Design the double-acting piston that raises and lowers the wedge of a power vise. Heights are from the lower stop plane.
- Bore: 80 mm; the upper stop is the cylinder's flat roof at 21.5; travel must be 14
- Pressure: up to 30 bar on either side, air or oil, 5 to 60 °C
- Wedge stem above, 23.98 diameter, guided by the roof: its end has a 14 mm centring bore 3.5 deep, an M10 thread beyond, and an O-ring seat 18 diameter, 1.15 deep, for a 14 × 1.5 ring
- Closing air enters through a 3 mm hole in the roof at radius 36 and must still reach the piston at the upper stop
- Room below the lower stop plane: a well 48 diameter and 6 deep, and within it one 20 diameter, 10.5 deep in all
- 300 a year

Stops 21.5 mm apart and 14 mm of travel leave 7.5 mm of thickness. I turn the piston from 42CrMo4 bar, bought quenched and tempered, with rim, groove and pilot in one chucking so that they run true.

The rim is 79.8 mm, 0.1 mm clear all round, because the stem does the guiding. A 3 mm O-ring sits in a groove with a 75 mm floor. The gap is 2.5 mm, so the squeeze is 17 per cent before stretch.

Only a 64 mm hub, 1 mm high, touches the roof. The air hole's inner edge is at radius 34.5, outside the hub's 32, so air spreads over the rim from the first moment.

A 46 mm boss, 5 mm deep, stiffens the middle and uses the well below. The M10 screw's head is half sunk in it and ends 9.5 mm below the stop plane, 1 mm short of the inner well's floor. The pilot, 13.96 mm across, centres the stem and forms the inner wall of the seal's seat.

The part in OpenSCAD (millimetres):

```openscad
// Piston.

$fn = 180;

BORE_D = 80;
PLAY = 0.04;  // of ground slides and of pilots
EDGE = 0.3;  // chamfer at seams and at the mouths of holes
LEAD_IN = 0.5;  // chamfer on outer edges and where pieces go together
CLEARANCE = 11;  // ISO 273 medium, which clears the fillet under the head
COUNTERBORE = [17, 5.5];  // diameter, depth; the M10 head is only half sunk
PISTON_T = 7.5;
PISTON_PLAY = 0.2;
HUB_D = 64;  // upper stop face; the air passes round it
HUB_H = 1;
BOSS_D = 46;  // stiffens the middle from below
BOSS_H = 5;
PILOT_D = 14;  // centres it in the stem, and is the inner wall of the screw seal's groove
PILOT_H = 3;
PISTON_RING = [74.5, 3];
PISTON_GROOVE = [75, 3.7, (PISTON_T - HUB_H) / 2];  // diameter, width, height of its middle
eps = 0.01;

// Half section, from the axis outwards
module outline() {
    piston_r = (BORE_D - PISTON_PLAY) / 2;
    rim_h = PISTON_T - HUB_H;
    pilot_r = (PILOT_D - PLAY) / 2;
    top = PISTON_T + PILOT_H;

    polygon([
        [0, -BOSS_H],
        [BOSS_D / 2 - LEAD_IN, -BOSS_H],
        [BOSS_D / 2, -BOSS_H + LEAD_IN],
        [BOSS_D / 2, 0],
        [piston_r - EDGE, 0],
        [piston_r, EDGE],
        [piston_r, rim_h - EDGE],
        [piston_r - EDGE, rim_h],
        [HUB_D / 2, rim_h],
        [HUB_D / 2, PISTON_T],
        [pilot_r, PISTON_T],
        [pilot_r, top - LEAD_IN],
        [pilot_r - LEAD_IN, top],
        [0, top]
    ]);
}

rotate_extrude()
    difference() {
        outline();

        // Piston ring groove
        translate([PISTON_GROOVE[0] / 2, PISTON_GROOVE[2] - PISTON_GROOVE[1] / 2])
            square([PISTON_RING[1], PISTON_GROOVE[1]]);

        // Counterbore for the screw head, from below
        translate([-eps, -BOSS_H - eps])
            square([COUNTERBORE[0] / 2 + eps, COUNTERBORE[1] + eps]);

        // Screw hole
        translate([-eps, -BOSS_H - eps])
            square([CLEARANCE / 2 + eps, BOSS_H + PISTON_T + PILOT_H + 2 * eps]);
    }
```
